Half a million of these a year will carry the highest tooth load in a micro servo's reduction. The gear turns freely on a fixed 0.8 mm steel pin. Heights are from the gear floor.

Input: an acetal pinion, 9 teeth, module 0.3, shift +0.3, 4.2 mm away, from 2.30 to 4.06. Step it down 19 : 9.

Output: an acetal wheel, 17 teeth, module 0.35, shift -0.25, also 4.2 mm away, from 4.20 to 7.50. Drive it at 17 : 7. All teeth have a 25 degree pressure angle.

A hub of 1.42 mm diameter supports the gear from below at 2.51, and a fixed collar limits it above at 7.64. Another wheel turns beneath, its top at 2.30. On the far side, 4.1 mm from the pin, stands a fixed post of 1.8 mm diameter.

At stall the gear passes 26 mN m, with 20 N on the output teeth. It runs greased, in damp air.

Twenty newtons on a seven-tooth pinion decides the material. I choose PA6 with 30% glass, which keeps far more strength in damp air than plain nylon and runs against acetal on both sides. I estimate 60 MPa at the root, against about 110 MPa damp.

Wheel and pinion are one injection moulding, so the torque crosses no joint. The 19-tooth wheel is 1.4 mm thick and 6.1 mm across, which clears the post by 0.15 mm. The pinion is 3.65 mm long and overlaps the output wheel at both ends, so axial play never shortens the contact. Between its tooth roots and the bore stands 0.5 mm.

The bore is 0.83 mm, for 0.03 mm of play on the pin. At 5.05 mm overall, the gear keeps 0.04 mm at each thrust face. The gate's well, 0.5 mm deep, lies outside the supporting hub, so a gate stub cannot rub or reach the wheel below.

CAD program (build123d, mm):

```python
"""Fourth gear. Z = 0 is the wheel's underside, 2.55 above the gear floor; FLOOR_Z and the levels count from the case's seam, 1.15 above that floor."""

import math
from collections import namedtuple
from build123d import *

PILOT_PLAY = 0.02  # on the diameter, where a pilot sets the centres of gears
CLEAR = 0.1  # between faces that must not bear on each other
FINE_LEAD_IN = 0.05
FLOOR_Z = -1.15
WORKING_DEPTH, TIP_CLEARANCE, ROOT_ROUND, BACKLASH = 1.9, 0.15, 0.45, 0.05  # in modules
GearPair = namedtuple("GearPair", "module pinion wheel shift addendum backlash tip_clearance", defaults=(BACKLASH, TIP_CLEARANCE))
MESH_1 = GearPair(0.2, 8, 27, 0.3, 0.9, backlash=0.2, tip_clearance=0.25)
MESH_2 = GearPair(0.2, 9, 32, 0.35, 0.85)
MESH_3 = GearPair(0.2, 9, 33, 0.35, 0.85)
MESH_4 = GearPair(0.3, 9, 19, 0.3, 0.95)
MESH_5 = GearPair(0.35, 7, 17, 0.25, 0.95)
PRESSURE_ANGLE = 25
SECOND_FACE, FAST_FACE, SLOW_FACE, OUTPUT_FACE = 0.65, 1.25, 1.4, 3.3
BORE_PLAY = 0.03
WHEEL_GAP = 0.25
FLOOR_GAP = 0.15
LEVEL_1 = FLOOR_Z + FLOOR_GAP  # undersides of the four levels of wheels
LEVEL_2 = LEVEL_1 + SECOND_FACE + WHEEL_GAP
LEVEL_3 = LEVEL_2 + FAST_FACE + WHEEL_GAP
LEVEL_4 = LEVEL_3 + SLOW_FACE + WHEEL_GAP
GEARS_TOP = LEVEL_4 + OUTPUT_FACE
GATE_WELL_D, GATE_WELL_DEPTH, SHALLOW_WELL_DEPTH = 0.9, 0.5, 0.2
PIN_D = 0.8
COLLAR_D, FLOOR_COLLAR_D = 1.8, 1.4
THRUST_PAD_R = 1.1
THRUST_PAD_W = 0.7


def centres(mesh):
    return mesh.module * (mesh.pinion + mesh.wheel) / 2


def wheel_tip_r(mesh):
    return mesh.module * (mesh.wheel / 2 - mesh.shift + WORKING_DEPTH - mesh.addendum)


def pinion_root_r(mesh):
    return centres(mesh) - wheel_tip_r(mesh) - mesh.module * mesh.tip_clearance


def gate_well(mesh):
    """X and depth of the gate's well in the flat face of that mesh's wheel; it lies just outside the thrust face."""
    thrust_r = {
        MESH_1: COLLAR_D / 2,
        MESH_2: FLOOR_COLLAR_D / 2,
        MESH_3: THRUST_PAD_R + THRUST_PAD_W,
        MESH_4: pinion_root_r(MESH_3),
        MESH_5: pinion_root_r(MESH_4),
    }[mesh]
    return -(thrust_r + CLEAR + GATE_WELL_D / 2), SHALLOW_WELL_DEPTH if mesh == MESH_2 else GATE_WELL_DEPTH


def polar(r, angle):
    return r * math.cos(angle), r * math.sin(angle)


def gear_outline(mesh, teeth, shift, addendum, thinning, phase):
    """Involute teeth with round roots; the first stands phase pitches from +X."""
    module, alpha, pitch = mesh.module, math.radians(PRESSURE_ANGLE), math.tau / teeth
    r_pitch = module * teeth / 2
    r_base, r_tip = r_pitch * math.cos(alpha), r_pitch + module * (shift + addendum)
    r_root = r_tip - module * (WORKING_DEPTH + mesh.tip_clearance)
    half_at_base = (math.pi / 2 + 2 * shift * math.tan(alpha) - thinning) / teeth + math.tan(alpha) - alpha
    r_foot = r_root + ROOT_ROUND * module
    first, last = (math.sqrt(max(r / r_base, 1) ** 2 - 1) for r in (r_foot, r_tip))
    rolls = [first + (last - first) * k / 4 for k in range(5)]
    flank = [(r_base * math.hypot(1, roll), half_at_base - roll + math.atan(roll)) for roll in rolls]
    if r_foot < r_base:
        flank[0] = (r_foot, half_at_base)
    edges = []
    for k in range(teeth):
        middle = (k + phase) * pitch
        rising = [polar(r, middle - half) for r, half in flank]
        falling = [polar(r, middle + half) for r, half in reversed(flank)]
        edges += [
            Edge.make_spline([Vector(p) for p in rising]),
            Edge.make_three_point_arc(rising[-1], polar(r_tip, middle), falling[0]),
            Edge.make_spline([Vector(p) for p in falling]),
            Edge.make_three_point_arc(falling[-1], polar(r_root, middle + pitch / 2), polar(r_foot, middle + pitch - flank[0][1])),
        ]
    return Face(Wire(edges))


def pinion_outline(mesh):
    """A tooth points along +X."""
    return gear_outline(mesh, mesh.pinion, mesh.shift, mesh.addendum, BACKLASH / 2, 0)


def wheel_outline(mesh):
    """A gap points along +X."""
    return gear_outline(mesh, mesh.wheel, -mesh.shift, WORKING_DEPTH - mesh.addendum, mesh.backlash - BACKLASH / 2, 0.5)


def at_height(z, x=0.0):
    return Pos(x, 0, z)


def mouths(part, diameter, *heights):
    """The round edges of that diameter at those heights."""
    rounds = part.edges().filter_by(GeomType.CIRCLE)
    return [e for e in rounds if abs(2 * e.radius - diameter) < 1e-3 and any(abs(e.arc_center.Z - z) < 1e-3 for z in heights)]


UP = (Align.CENTER, Align.CENTER, Align.MIN)
DOWN = (Align.CENTER, Align.CENTER, Align.MAX)
driven = MESH_4
driving = MESH_5
face = SLOW_FACE
height = GEARS_TOP + CLEAR - LEVEL_3
shaft_d = PIN_D
hub = 0.0

with BuildPart() as gear:
    extrude(wheel_outline(driven), amount=face)
    extrude(at_height(face) * pinion_outline(driving), amount=height - face - hub)
    if hub:
        with Locations((0, 0, height)):
            Cylinder(pinion_root_r(driving) - PILOT_PLAY, hub, align=DOWN)
    Hole((shaft_d + BORE_PLAY) / 2, height)
    chamfer(mouths(gear, shaft_d + BORE_PLAY, 0, height), FINE_LEAD_IN)
    well_x, well_depth = gate_well(driven)
    with Locations((well_x, 0, 0)):
        Cylinder(GATE_WELL_D / 2, well_depth, align=UP, mode=Mode.SUBTRACT)

result = gear.part
```
